A positioner's cradle hangs from two trunnions, and each cranked arm is a welded box. Design its side plate; bent walls of 6.35 mm plate, with 8 mm inside bend radius, will follow your edges between two such plates. The box is 150 mm wide.

Measure outward from the table's axis, and down from the tilt axis:
- joint plate to the centre box: face at 177 mm out; within the box's width its M10 screw heads, 16 mm across, lie in rows 139 and 259 mm down;
- trunnion plate: finished face at 402 mm out, faced after welding; its bore lies on the tilt axis;
- a cap closes the top, its underside 50.65 mm above the axis;
- work of 275 mm radius turns between the arms, and a lid and screws take 6 mm of the room.

Loads per arm: 1.8 kN at 476 mm out; 2,500 N·m peak about the tilt axis. 600 a year.

The arm must leave the centre box low, pass under the work and rise to the trunnion, so the plate is an L with its corner cut off on both sides.

The low beam lies between 161 and 243 mm down, which keeps it clear of both rows of screw heads. The upright runs from 324 to 400.5 mm out. Its inner edge leaves 43 mm beside the turning work and the lid. Its outer edge stops 1.5 mm short of the finished trunnion face, so the facing cutter doesn't touch it.

In the beam the weight gives 1,790 × 0.299 = 535 N·m, about 7 MPa. The peak torque twists the closed box with 2,500,000 / (2 × 143.65 × 75.65 × 6.35) = 18 MPa. Plate of 6.35 mm is therefore enough, and matches the walls.

The bends' corners are rounded 8 and 14.35 mm, the inside and outside radii of the bent walls, so plate and wall end flush for welding. A laser cuts the outline from mild steel; the plate has no holes.

CAD program (FreeCAD, mm):

```python
"""Arm side."""

import FreeCAD as App
import Part
from FreeCAD import Vector

T6 = 6.35

PAD = 1.5  # a machined face stands this far proud of the plates welded beside it
FACED = 17.5
ARM_FACE = 402
BOX_Y = 158
END_FACE, ARM_OUT = BOX_Y + PAD, ARM_FACE - PAD  # the plates that are faced after welding stand proud of their walls
ARM_X, ARM_IN, ARM_CAP, ARM_START, BEAM_TOP, BEAM_BOTTOM, CRANK_R = 75, 324, 57, END_FACE + FACED, -161, -243, 8
INNER_CRANK = [(ARM_IN, ARM_CAP - T6), (ARM_IN, -98), (252, BEAM_TOP), (ARM_START, BEAM_TOP)]
OUTER_CRANK = [(ARM_START, BEAM_BOTTOM), (305, BEAM_BOTTOM), (ARM_OUT, -168), (ARM_OUT, ARM_CAP - T6)]


def edges_at(shape, corners):
    """The edges through the plate's thickness at corners (y, z)."""
    middles = [Vector(ARM_X - T6 / 2, y, z) for y, z in corners]
    return [e for e in shape.Edges if any((e.CenterOfMass - m).Length < 0.01 for m in middles)]


points = [Vector(ARM_X - T6, y, z) for y, z in OUTER_CRANK + INNER_CRANK]
side = Part.Face(Part.makePolygon(points + points[:1])).extrude(Vector(T6, 0, 0))
side = side.makeFillet(CRANK_R, edges_at(side, INNER_CRANK[1:3]))
side = side.makeFillet(CRANK_R + T6, edges_at(side, OUTER_CRANK[1:3]))

result = side
Part.show(result)
```
